In an air circuit breaker, a copper horn 25 thick swings a contact blade in between two sprung fingers, and the arc is drawn from that blade when the horn swings out. The horn's face has an open slot, 6.1 wide and 10 deep. Closed, that face stands 5 from the fingers' ends. Their contact faces are 18 long and 16 high; empty, they stand 4 apart, widening to 7.6 at the mouth over the last 5. Each finger presses with 55 N, and a short circuit adds up to 650 N. The blade has to find its way in at every closing and survive arcs of 100 kA. Yearly need: 900.

Plain copper would melt away and weld under such arcs, so the blade is tungsten-copper. That is awkward to machine and natural to press and sinter, and a simple prism with one outline suits the press.

The thickness is 6, which leaves 0.05 on each side of the slot for braze and pushes each finger 1 aside. The length is 34.5: 10 in the slot, 5 across the gap, 18 along the fingers and 1.5 beyond. The height of 20 covers the fingers' 16 with 2 to spare above and below.

The nose tapers by 1.5 on each side over 4, down to 3 wide. Against a mouth of 7.6 it can arrive 2.3 off centre and still slide in.

The part in FreeCAD (millimetres):

```python
"""Horn tip. The blade that enters between the arcing fingers. From its root in the horn's slot."""

import FreeCAD as App
import Part
from FreeCAD import Vector

TIP_H = 20
HORN_TIP_T = 6
HORN_TIP_L = 34.5
HORN_LEAD = (4, 1.5)

x, (lead, rise) = HORN_TIP_T / 2, HORN_LEAD
right = [(x - rise, -HORN_TIP_L), (x, lead - HORN_TIP_L), (x, 0)]
corners = right + [(-u, v) for u, v in reversed(right)]

points = [Vector(u, v, -TIP_H / 2) for u, v in corners]
outline = Part.makePolygon(points + points[:1])
tip = Part.Face(outline).extrude(Vector(0, 0, TIP_H))

result = tip
Part.show(result)
```
